- Closes a cable opening in a robot cell's work table, and comes out by hand when a user needs the opening.
- The table is 12 thick. The opening is 72 x 72, corner radius 4, with a rebate 80 x 80 and 3 deep round it at the top.
- The lid's top must be level with the table, so parts can slide across.
- Nothing may hang below the table, where rails and leads pass.
- The space below is a cabinet closed by screwed sheets, so a user reaches the lid only from above.
- A person may lean on it with one hand: 200 N in the middle.
- Swarf, oil and coolant mist.
- 240 a year.

At 240 a year a mould is hard to justify, and the ribs cost nothing extra in printing, so the lid is sintered from PA12, which stands oil.

A plate 79.4 square and 3 thick fills the rebate flush. Below it a skirt 71.4 square drops into the opening and keeps the lid from sliding. Both have 0.3 of play at each side, so the lid doesn't jam. The skirt ends 11 below the top, 1 short of the table's underside, with a small bevel to find the hole.

Ribs 3 thick divide the skirt into nine pockets. Plate and four ribs together have a section modulus of about 350 mm³. With 200 N in the middle of the 72 mm span, the stress is 3,600 / 350 = 10 MPa, low for this nylon.

A plain lid couldn't be taken out by hand: its top is smooth, no finger gets into a gap of 0.3, and the cabinet below is closed. So the middle pocket has a boss 12 across, down to the skirt's end, with a blind hole 9 deep, printed at 5 and tapped M6 from the top. An M6 screw turned in by the fingers is the handle; swarf in the hole is picked out first. The 2 of nylon left under the hole let no coolant through, and the boss adds more to the middle section than its hole takes away, so the stress stays within the 10 MPa.

CAD program (build123d, mm):

```python
"""Lid. Closes a cable opening of the table; its top is z = 0."""

from build123d import *

LID, LID_R, LID_T, LID_LEDGE, LID_DEEP, LID_RIB, LID_PLAY = 80, 4, 3, 4, 11, 3, 0.6
LEAD_IN = 0.5
GRIP_BOSS, GRIP_DRILL, GRIP_DEEP = 12, 5, 9  # the hole is printed at 5 and tapped M6, for a screw as the handle

skirt = LID - 2 * LID_LEDGE - LID_PLAY
pocket = (skirt - 4 * LID_RIB) / 3
with BuildPart() as lid:
    with BuildSketch():
        RectangleRounded(LID - LID_PLAY, LID - LID_PLAY, LID_R)
    extrude(amount=-LID_T)
    with BuildSketch():
        RectangleRounded(skirt, skirt, LID_R)
        with GridLocations(pocket + LID_RIB, pocket + LID_RIB, 3, 3):  # ribs
            RectangleRounded(pocket, pocket, 2, mode=Mode.SUBTRACT)
    extrude(amount=-LID_DEEP)
    chamfer(lid.faces().sort_by(Axis.Z)[0].outer_wire().edges(), LEAD_IN)
    Cylinder(GRIP_BOSS / 2, LID_DEEP, align=(Align.CENTER, Align.CENTER, Align.MAX))
    Hole(GRIP_DRILL / 2, GRIP_DEEP)  # blind, from the top

result = lid.part
```
